The lid covers a drone's port board. Origin on the board's top face, at its centre; mm. The box base below is 72 (x) × 57 (y) with 3 mm corners; its rim ends 0.3 mm below the board's top face.
- Socket mouths lie at the outer faces, standing on the board (width × height):
  - y-: 27 × 5 at x = -11; 10.2 × 5.2 at x = 13
  - y+: 10.75 × 4.3 at x = -20, -7.5 and 5; 9.5 × 4.3 at x = 19.5
  - x+: 10.2 × 5.2 at y = -14.5; pin header 22.9 × 7.6, 13 deep, at y = 6.5, 1.2 proud of the face
  - x-: 8.25 × 4.3 at y = 2.5; 9 × 3.3 at y = 15, 0.6 behind the face
- M2 screws rise through the board at (±31.5, ±24), 3.5 mm above it; the lid clamps the board.
- Plugged daily and knocked in transport; low and light; 300 a year.

Thin walls that hold M2 threads and take knocks suit milled 6061, and 300 a year doesn't pay for a casting tool.

All sockets stand on the board, so I cut their openings from the lid's lower edge upward. The lid then drops straight over the soldered board. Openings are 0.6 mm wider than the sockets. Between the three equal sockets that leaves posts only 1.15 mm wide, but they are short.

Walls are 1.5 mm and the roof 1.2 mm, 8 mm above the board outside. The header is too tall for that, so only over it does the roof step up 2 mm. Raising the whole roof would add weight for one connector.

Four corner bosses carry blind M2 threads, 5.7 mm deep, so no screw shows on top. The bosses also press on the board's corners and clamp it.

The part in CadQuery (millimetres):

```python
"""Box lid. Here the board's top face is at z = 5, and z = 0 is the underside of the box base."""

import math
import cadquery as cq

TAP_DRILL = {2: 1.6, 3: 2.5, 4: 3.3}
M2_BLIND = (5.7, 6.6)
BOX = (72, 57, 13)
BOX_R = 3
BOX_WALL = 1.5
BOX_SKIN = 1.2
BOX_SPLIT = 5
BOX_EDGE = 0.4
BOX_SCREW_XY, BOX_BOSS_D, BOX_INNER_R = (31.5, 24), 5.6, 2.2
STEP_X, STEP_W, STEP_H = 19.5, 27, 2
HEADER_Y = 6.5
HEADER_PITCH = 2.54
HEADER_WAYS = 9
XT30 = (10.2, 11.5, 5.2)
XT30_IN_X, XT30_OUT_Y = 13, -14.5
LINK, LINK_X = (27, 7, 5), -11  # 40-way socket for the autopilot's harness
GH_PITCH = 1.25
GH_H = 4.3
SERIAL_XS, RADIO_X, CAN_Y = (-20, -7.5, 5), 19.5, 2.5
USB, USB_Y = (9, 7.4, 3.3), 15  # USB-C
PORT_PLAY = 0.3


def corners(x, y):
    return [(x, y), (-x, y), (-x, -y), (x, -y)]


def gh_width(ways):
    return (ways - 1) * GH_PITCH + 4.5


def turned(profile):
    """A solid of revolution about z from (radius, z) points."""
    return cq.Workplane("XZ").polyline(profile).close().revolve(360, (0, 0), (0, 1))


def tapped(size, depths):
    """A blind tapped hole from z = 0 downward: thread, tap drill and its point."""
    thread, drill = depths
    core = TAP_DRILL[size] / 2
    return turned([(0, 0), (size / 2, 0), (size / 2, -thread), (core, -thread), (core, -drill), (0, -drill - core * math.tan(math.radians(20)))])


def port(side, along, setback=0):
    """A socket's place on the board: its mouth lies in or behind the box's outer face, and looks along its own +y."""
    x, y = BOX[0] / 2 - setback, BOX[1] / 2 - setback
    at, turn = {"rear": ((along, y), 0), "front": ((along, -y), 180), "left": ((x, along), -90), "right": ((-x, along), 90)}[side]
    return cq.Location((*at, BOX_SPLIT), (0, 0, 1), turn)


HEADER = (HEADER_WAYS * HEADER_PITCH, 13, 3 * HEADER_PITCH)
PORTS = [("front", LINK_X, LINK[0], LINK[2]), ("front", XT30_IN_X, XT30[0], XT30[2]), ("left", XT30_OUT_Y, XT30[0], XT30[2]), ("left", HEADER_Y, HEADER[0], HEADER[2]),
         *[("rear", x, gh_width(6), GH_H) for x in SERIAL_XS], ("rear", RADIO_X, gh_width(5), GH_H), ("right", CAN_Y, gh_width(4), GH_H), ("right", USB_Y, USB[0], USB[2])]


def box_room(height):
    """The inside of the box, less the four corner bosses."""
    w, d = BOX[0] - 2 * BOX_WALL, BOX[1] - 2 * BOX_WALL
    bosses = (
        cq.Workplane("XY")
        .pushPoints(corners(w / 2, d / 2))
        .rect(w - 2 * BOX_SCREW_XY[0] + BOX_BOSS_D, d - 2 * BOX_SCREW_XY[1] + BOX_BOSS_D)
        .extrude(height)
        .edges("|Z")
        .fillet(BOX_BOSS_D / 2 - 0.5)
    )
    return (
        cq.Workplane("XY")
        .rect(w, d)
        .extrude(height)
        .cut(bosses)
        .edges("|Z")
        .filter(lambda e: abs(e.Center().x) > w / 2 - 0.01 or abs(e.Center().y) > d / 2 - 0.01)
        .fillet(BOX_INNER_R)
    )


def lid_step(inset, height):
    """The raised step over the header, or the room under it."""
    return (
        cq.Workplane("XY")
        .box(BOX[0] / 2 - STEP_X - inset, STEP_W - 2 * inset, height, centered=(False, True, False))
        .edges("|Z and <X")
        .fillet(BOX_INNER_R)
        .translate((STEP_X + inset, HEADER_Y, 0))
    )


lid = (
    cq.Workplane("XY", origin=(0, 0, BOX_SPLIT))
    .rect(*BOX[:2])
    .extrude(BOX[2] - BOX_SPLIT)
    .edges("|Z")
    .fillet(BOX_R)
    .faces(">Z")
    .edges()
    .chamfer(BOX_EDGE)
    .union(lid_step(0, STEP_H + BOX_EDGE).translate((0, 0, BOX[2] - BOX_EDGE)))
    .faces(">Z")
    .edges()
    .chamfer(BOX_EDGE)
)
lid = lid.cut(box_room(BOX[2] - BOX_SKIN - BOX_SPLIT).translate((0, 0, BOX_SPLIT)))
lid = lid.cut(
    lid_step((STEP_W - HEADER[0]) / 2 - PORT_PLAY, BOX[2] + STEP_H - BOX_SKIN - BOX_SPLIT).translate((0, 0, BOX_SPLIT))
)

for side, along, width, height in PORTS:
    opening = cq.Workplane("XY").box(
        width + 2 * PORT_PLAY, 2 * BOX_WALL + 4, height + PORT_PLAY, centered=(True, True, False)
    )
    lid = lid.cut(cq.Workplane(obj=opening.val().moved(port(side, along))))

screw_hole = tapped(2, M2_BLIND).rotate((0, 0, 0), (1, 0, 0), 180)
for x, y in corners(*BOX_SCREW_XY):
    lid = lid.cut(screw_hole.translate((x, y, BOX_SPLIT)))

result = lid
```
